Behind a rover's sloping deck hangs a level battery tub. Design what carries it.

- Upper fixing: the rear face of the deck's frame, whose top leans forward 15° from upright. Two M4 bolts sit in it, 35.5 mm to each side of the middle.
- Lower fixing: the tub's flat underside, 56 mm below those bolts. Two M4 bolts go down through it, 38 mm to each side of the middle and 74 mm behind the upper bolts, measured level.
- The tub weighs 0.6 kg with its battery. Bumps multiply that by five, to 30 N.
- The tub must sit level when the rover stands on a flat floor.
- Weight counts, since it sits high and far back.

We make one a year and cannot weld aluminium.

Two flat faces at a fixed angle call for one folded plate. The upper face leans 15° from upright, so a bend of 75° instead of 90° brings the floor level. I use 5052-H32, 2 mm thick, which folds well at an inside radius of 2 mm. It is cut by laser, holes included, so the fold is the only work left.

The plate is 100 mm wide, which leaves room outside both pairs of bolts. A window 50 mm wide in each face takes out metal between the bolts, where it does little, and leaves two legs of 25 mm.

Those legs set the strength. With 30 N at 74 mm the moment is 2.2 N m, and both legs together have a section modulus of 33 mm³. That makes 67 MPa against a yield of 193. The bend itself keeps its full width.

The model, in CadQuery:

```python
"""Tub shelf. Hangs from the rear face of the deck's frame; the origin lies where its floor's upper face would meet that face. y runs rearward, z up."""

from math import cos, radians, sin, tan
import cadquery as cq

front_tyre_d = 140
nose_down = 15
spine_d = 50
m4_clear = 4.5
deck_rear = 201
rivet_h = 141
strut_x = spine_d / 2 + 0.5
strut_hole = 10
tub_y = 232
tub_z = 202
tub_bolt_x = 38
shelf_w, shelf_t, shelf_l, shelf_radius = 100, 2, 78, 2


def flange(length, corner_radius, window_y, window_l, bolts):
    """A flat flange that runs along y from its bend, with its free corners rounded, a window and bolt holes."""
    window = (
        cq.Workplane("XY")
        .center(0, window_y)
        .rect(shelf_w - 50, window_l)
        .extrude(shelf_t)
        .edges("|Z")
        .fillet(8)
    )
    return (
        cq.Workplane("XY")
        .box(shelf_w, length, shelf_t, centered=(True, False, False))
        .edges("|Z and >Y")
        .fillet(corner_radius)
        .cut(window)
        .pushPoints(bolts)
        .circle(m4_clear / 2)
        .cutThruAll()
    )


rear_bolts = [-strut_x - strut_hole, strut_x + strut_hole]
tub_bolts = [-tub_bolt_x, tub_bolt_x]
shelf_drop = (front_tyre_d / 2 + deck_rear * sin(radians(nose_down)) + rivet_h * cos(radians(nose_down)) - tub_z) / cos(radians(nose_down))
shelf_corner_y = deck_rear * cos(radians(nose_down)) - (rivet_h - shelf_drop) * sin(radians(nose_down))

turn = 90 - nose_down
start = shelf_t / cos(radians(nose_down)) + shelf_radius * tan(radians(turn / 2))

floor = flange(
    shelf_l, 8, shelf_l / 2 + 3, shelf_l - 30,
    [(x, tub_y - shelf_corner_y - start) for x in tub_bolts],
).translate((0, start, -shelf_t))

bend = (
    cq.Workplane("XZ", origin=(0, start, 0))
    .center(0, -shelf_t / 2)
    .rect(shelf_w, shelf_t)
    .revolve(turn, (0, shelf_t / 2 + shelf_radius), (-1, shelf_t / 2 + shelf_radius))
)

# the upstand's outer face, from the end of the bend
s, c = sin(radians(turn)), cos(radians(turn))
upstand_y = start - (shelf_t + shelf_radius) * s
upstand_z = shelf_radius - (shelf_t + shelf_radius) * c
plane = cq.Plane(origin=(0, upstand_y, upstand_z), xDir=(-1, 0, 0), normal=(0, s, c))
bolts = shelf_drop - (upstand_z * s - upstand_y * c)
upstand = flange(bolts + 9, 5, bolts / 2, bolts - 26, [(x, bolts) for x in rear_bolts])

result = floor.union(bend).union(cq.Workplane(obj=upstand.val().moved(cq.Location(plane))))
```
